Please design the lever that makes a toy robot's two legs swing oppositely. It rocks 10 degrees each way on a fixed 7 mm ABS stud. Take the stud's axis and the lever's rear face as datum.

Two acetal rods, 3.2 mm thick, slide up and down 24 mm to either side, their front faces 0.4 mm behind the datum face. Each has a cross slot 5.7 mm high for you to engage. If a child pushes both legs the same way, each rod loads the lever with 280 N in the same direction.

The lever also carries a 4 x 2 mm magnet, whose face must lie 15 mm behind the datum face and 11 mm from the stud toward the robot's own left. It gets there through a window 8.4 wide and 12 high, centred on that spot, in a plate that begins 7 mm behind the datum face. Dry indoor use, greased at assembly; 60,000 a year.

The lever slides on ABS and on acetal rods under high load, so I make it of acetal, injection moulded with its pins and magnet post in one piece.

The bending moment peaks at the stud: 280 x 24 = 6,720 N mm. A plate 4 mm thick and 20 high, less a 7.2 mm bore, has a section modulus of 254 mm³, so it sees 26 MPa. Toward the ends the moment falls, and the plate tapers to 9.6 mm.

The pins are worse off. The rod's middle is 2 mm from the face, so a solid 5.5 mm pin sees 560/16.3 = 34 MPa. They stay solid beyond the face; 2 mm cores from the front only thin the plate behind them. Their tips are tapered to find the slots. The stress peaks just where they meet the face, and acetal cracks from notches, so a sharp corner won't do there. Each pin has a root radius of 0.3 mm, which fits in the 0.4 mm before the rod.

The magnet's post is 6.7 mm thick at its root. At 10 degrees it moves 1.9 mm up or down, which leaves 0.7 mm in the window. A core runs through it behind the magnet's press seat and keeps its wall even.

CAD program (build123d, mm):

```python
"""Rocker. Joins the two rods. A post on it carries a magnet through the plate behind it to a Hall sensor, which so reads how far the legs swing.
The robot faces -y, and +x is its own left."""

import math
from build123d import *

DRAFT = 1.0
PIN_DRAFT = 0.7
CORE_DRAFT = 0.6
SEAM = 90
PLAY = 0.2
LEAD_IN = 0.6
ROD_X = 24
ROCKER_Y = -24
ROCKER_THICK = 4
ROCKER_HIGH = 20
ROCKER_PIN_D = 5.5
ROCKER_ROOT_R = 0.3  # at the pins' roots; the rods begin 0.4 from the face
ROCKER_STUD_D = 7
MAGNET = (4, 2)
MAGNET_X = 11
MAGNET_Y = -9
MAGNET_POST_D = 6.4
Z = Vector(0, 0, 1)
SPOT = {"X": lambda u, v, w: Vector(w, u, v), "Y": lambda u, v, w: Vector(u, w, v), "Z": lambda u, v, w: Vector(u, v, w)}
CUT = Mode.SUBTRACT


def sin(a):
    return math.sin(math.radians(a))


def cos(a):
    return math.cos(math.radians(a))


def tan(a):
    return math.tan(math.radians(a))


def flipped(points):
    return tuple((-p[0], *p[1:]) for p in reversed(points))


def both(*points):
    """A symmetric outline from its right half."""
    return points + flipped([p for p in points if p[0]])


def outline(axis, points, w, grow=0.0):
    """A closed wire through corners (u, v) or (u, v, radius) at the level w, moved outward by grow."""
    corners = [Vector(p[0], p[1]) for p in points]
    hand = math.copysign(1, sum(a.cross(b).Z for a, b in zip(corners, corners[1:] + corners[:1])))
    arcs, edges = [], []
    for k, (c, p) in enumerate(zip(corners, points)):
        a, b = (c - corners[k - 1]).normalized(), (corners[(k + 1) % len(corners)] - c).normalized()
        turn = math.atan2(a.cross(b).Z, a.dot(b))
        out = (a + b).normalized().cross(Z) * hand
        c, r = c + out * (grow / math.cos(turn / 2)), p[2] if len(p) > 2 else 0
        way = math.copysign(1, turn * hand)
        r = r and max(r + way * grow, 0.1)
        run = r * math.tan(abs(turn) / 2)
        arcs.append([SPOT[axis](q.X, q.Y, w) for q in (c - a * run, c - out * (way * r * (1 / math.cos(turn / 2) - 1)), c + b * run)])
    for arc, after in zip(arcs, arcs[1:] + arcs[:1]):
        if (arc[2] - arc[0]).length > 1e-5:
            edges.append(Edge.make_three_point_arc(*arc))
        if (after[0] - arc[2]).length > 1e-5:
            edges.append(Edge.make_line(arc[2], after[0]))
    return Wire(edges)


def slab(axis, points, w0, w1, draft=DRAFT, grow=0.0):
    """An outline extruded from w0, where it has its size, to w1; it narrows by the draft (widens, if that is negative)."""
    base = outline(axis, points, w0, grow)
    if not draft:
        return Solid.extrude(Face(base), SPOT[axis](0, 0, w1 - w0))
    return Solid.make_loft([base, outline(axis, points, w1, grow - abs(w1 - w0) * tan(draft))], ruled=True)


def turned(axis, u, v, profile):
    """A profile of (diameter, level) pairs, revolved about the line through (u, v). It is closed over the axis."""
    ends = [(0, profile[0][1])] * bool(profile[0][0]) + list(profile) + [(0, profile[-1][1])] * bool(profile[-1][0])
    spots = [SPOT[axis](u + d / 2 * cos(SEAM), v + d / 2 * sin(SEAM), w) for d, w in ends]
    return Solid.revolve(Face(Wire.make_polygon(spots)), 360, Axis(SPOT[axis](u, v, 0), SPOT[axis](0, 0, 1)))


def post(axis, u, v, d, w0, w1, draft=PIN_DRAFT):
    """A round post or hole of diameter d at w0; it narrows toward w1 by the draft (widens, if that is negative)."""
    return turned(axis, u, v, [(d, w0), (d - 2 * abs(w1 - w0) * tan(draft), w1)])


end, tip, (d, high) = ROD_X + 5.5, MAGNET_Y - ROCKER_Y, MAGNET
edge = both((4, -ROCKER_HIGH / 2, 8), (end, -4.8, 5), (end, 4.8, 5), (4, ROCKER_HIGH / 2, 8))
with BuildPart() as part:
    add(slab("Y", edge, 0, -ROCKER_THICK, CORE_DRAFT))
    add([turned("Y", x, 0, [(ROCKER_PIN_D, -1), (ROCKER_PIN_D, 4.2 - LEAD_IN), (ROCKER_PIN_D - 2 * LEAD_IN, 4.2)]) for x in (-ROD_X, ROD_X)])
    # of the round edges in the rear face, the pins' are the smallest
    fillet(part.edges().filter_by(GeomType.CIRCLE).filter_by_position(Axis.Y, -0.01, 0.01).group_by(SortBy.RADIUS)[0], ROCKER_ROOT_R)
    add(post("Y", MAGNET_X, 0, MAGNET_POST_D + 0.3, 0, tip, CORE_DRAFT))
    add([
        post("Y", 0, 0, ROCKER_STUD_D + PLAY, 1, -ROCKER_THICK - 1, 0),
        *(post("Y", x, 0, 2, -ROCKER_THICK - 1, -0.5, CORE_DRAFT) for x in (-ROD_X, ROD_X)),
        turned("Y", MAGNET_X, 0, [(d + 0.5, tip + 0.1), (d - 0.09, tip - 0.3), (d - 0.09, tip - high), (3.2, tip - high), (2.9, 0), (3, -ROCKER_THICK - 1)]),
    ], mode=CUT)

result = part.part
```
